- Function: a strip inside the rim of a sheet-steel box, along one long side. It guides the lid, holds its screws and seats its gasket.
- Datum: z = 0 at the rim, y = 0 at the long wall's inner face, x = 0 at its middle.
- Box inside: 647 mm long, corner radius 14.5 mm.
- Lid: its underside is 29.5 mm above the rim. Its skirt passes outside the strip.
- Gasket: foam on the lid, 5 mm thick, lying 4.5 to 10.5 mm from the walls, corners included. It wants squeezing by about a quarter.
- Lid screws: M3, at x = -250, 0 and 250, z = 11.
- Strips on the short walls begin 29.6 mm from the long wall.
- Drips and splashes. 400 a year.

The gasket decides the form. Squeezed to 3.7 mm under a lid at 29.5 mm, it needs a seat at z = 25.8 mm, so the wall rises to that height and turns inward in a 12 mm flange. That covers the foam's 4.5 to 10.5 mm.

A joint in the corner would leak just where foam seals worst. So the upright wall is bent round both corners and runs 15 mm along the short sides, to 0.1 mm from the next strip. The flange is cut to follow the curve, and the open corners are welded shut.

Below the rim, 15 mm overlaps the box wall for welding. The 4.2 mm holes take M3 clinch nuts, since 1.5 mm sheet is too thin to tap.

DC01 bends well and welds to the box. Laser and brake need no special tool.

CAD program (OpenSCAD, mm):

```openscad
// Side lip. Its wall is bent round both corners and its flange is cut to follow,
// so that the gasket's seat is unbroken. The open corners are welded shut.

$fn = 96;
eps = 0.01;

CLINCH_HOLE = 4.2;  // M3 clinch nut
SHEET = 1.5;
CORNER_R = 16;
BOX_L = 650;
BOX_W = 540;
BOX_Z = 237;
SHELL_H = 201;
BAND_H = 31;
BAND_Z = BOX_Z + SHELL_H;
LID_Z = BAND_Z + BAND_H;
LID_SCREW_Z = 449;
SIDE_SCREW_XS = [-250, 0, 250];
LIP_LAP = 15;
LIP_FLANGE = 12;
LIP_LEG = 15;
SIDE_LIP_L = BOX_L - 2 * CORNER_R;
GASKET_GAP = 3.7;
LIP_TOP = LID_Z - SHEET - GASKET_GAP;

top = LIP_TOP - BAND_Z;
corner = CORNER_R - SHEET;

function arc(centre, r, from, to, steps = 24) =
    [for (i = [0:steps])
        let (a = from + (to - from) * i / steps)
        centre + r * [cos(a), sin(a)]];

// Wall and flange, bent square to an inside radius of SHEET.
module bent_section() {
    bend = [2 * SHEET, top - 2 * SHEET];
    polygon(concat(
        [[0, -LIP_LAP]],
        arc(bend, 2 * SHEET, 180, 90),
        [[LIP_FLANGE, top], [LIP_FLANGE, top - SHEET]],
        arc(bend, SHEET, 90, 180),
        [[SHEET, -LIP_LAP]]
    ));
}

// The box's rounded outline, so far inside its outer face.
module box_plan(inset) {
    offset(r = CORNER_R - inset)
        square([BOX_L - 2 * CORNER_R, BOX_W - 2 * CORNER_R], center = true);
}

// Welded inside the shell's rim (y = 0): it guides the lid, holds its nuts and seats its gasket.
module lip(length, screws) {
    difference() {
        rotate([90, 0, 90])
            linear_extrude(length, center = true)
                bent_section();
        for (x = screws)
            translate([x, -eps, LID_SCREW_Z - BAND_Z])
                rotate([-90, 0, 0])
                    cylinder(d = CLINCH_HOLE, h = SHEET + 2 * eps);
    }
}

// Both corners of a band that follows the box's outline, with a leg along each end.
module corners(outer, inner, z0, z1) {
    translate([0, 0, z0])
        linear_extrude(z1 - z0)
            difference() {
                intersection() {
                    translate([0, BOX_W / 2 - SHEET])
                        difference() {
                            box_plan(SHEET + outer);
                            box_plan(SHEET + inner);
                        }
                    square([BOX_L, 2 * (corner + LIP_LEG)], center = true);
                }
                // leaves eps of overlap with the straight lip
                square([SIDE_LIP_L - 2 * eps, BOX_W], center = true);
            }
}

union() {
    lip(SIDE_LIP_L, SIDE_SCREW_XS);
    corners(0, SHEET, -LIP_LAP, top - 2 * SHEET);
    corners(2 * SHEET, LIP_FLANGE, top - SHEET, top);
}
```
